The rover has an open-topped equipment pod on each side, and the upper edge of its outer wall is too limp. Please design a stiffener for it; we need four a year.

The wall is 1.2 mm aluminium sheet. Its inside face is flat for 181 mm, between two bends that turn inward. Measured from the middle of that flat, the wall has two 5.5 mm holes at 80 mm to each side, 17 mm below the top edge. The screws come from outside.

The stiffener must sit inside the pod and must not stand above the wall. Equipment stays at least 30 mm away from the wall. Take a hand leaning on the middle of the edge with 100 N. It works outdoors in dust, and the rover is short of mass allowance.

A straight bar does this job, so I saw it from 10 mm square 6063-T6 and anodise it. No forming or milling is needed.

At 176 mm long it leaves 2.5 mm to the bend at each end, so it lies flat against the sheet. Two M5 threads go right through, 160 mm apart, to match the wall's holes. The bar is its own nut, so nobody has to hold a loose one inside the pod.

With 100 N in the middle of the 160 mm span, the bending moment is 4 N m. The section modulus is 10³ / 6 = 167 mm³, so the stress is 24 MPa, and the bar sags about 0.15 mm. It weighs under 50 g. Its upper face lies 12 mm below the wall's edge.

The part in CadQuery (millimetres):

```python
"""Pod bar. Stiffens the rim of the open pod."""

import cadquery as cq

POD_BAR = 10
POD_BAR_L = 176
POD_BAR_SCREW_X = 80

result = (
    cq.Workplane("XZ")
    .box(POD_BAR_L, POD_BAR, POD_BAR)
    .pushPoints([(end * POD_BAR_SCREW_X, 0) for end in (-1, 1)])
    .circle(5 / 2)
    .cutThruAll()
)
```
